A garden hose is coupled to this fitting to wash the inside of a mower deck, at up to 6 bar and with wet grass below. It stands in a 12.5 mm hole in 1.5 mm painted steel sheet and is held from below by a thin M12 nut 6 mm high. Measured up from the sheet's top face, the coupling takes a 16 mm nipple and has jaws that close to 13 mm diameter between 10 and 14 mm, and a smooth sealing length from 17 to 24 mm; 50,000 fittings are needed a year.

Water, a thread and a seal groove in one small round piece point to brass, C360, turned from bar.

An M12 shank 12 mm long passes the sheet and the 6 mm nut with 4.5 mm to spare. A flange 20 mm wide and 4 mm thick spreads the clamping force on the paint. Above it the body is 16 mm in diameter, with a 13 mm groove from 10 to 14 mm for the coupling's jaws.

A second groove, 12 mm in diameter and 3.3 mm wide, starts at 19 mm. A 12 × 2.5 O-ring in it stands 0.5 mm proud of the body and seals in the coupling's bore. The last 2 mm taper to 12 mm, so that the coupling finds its way on. The bore is 7 mm, which leaves 2.5 mm of wall under the seal.

CAD program (CadQuery, mm):

```python
"""Wash port."""

import cadquery as cq

SEAL_R = 6
SEAL_Z = 19
SEAL_W = 3.3
WASH_SECTION = [(3.5, -12), (6, -12), (6, 0), (10, 0), (10, 4), (8, 4), (8, 10), (6.5, 10), (6.5, 14), (8, 14), (8, SEAL_Z), (SEAL_R, SEAL_Z),
                (SEAL_R, SEAL_Z + SEAL_W), (8, SEAL_Z + SEAL_W), (8, 24), (6, 26), (3.5, 26)]  # 16 mm hose coupling

result = cq.Workplane("XZ").polyline(WASH_SECTION).close().revolve(360, (0, 0, 0), (0, 1, 0))
```
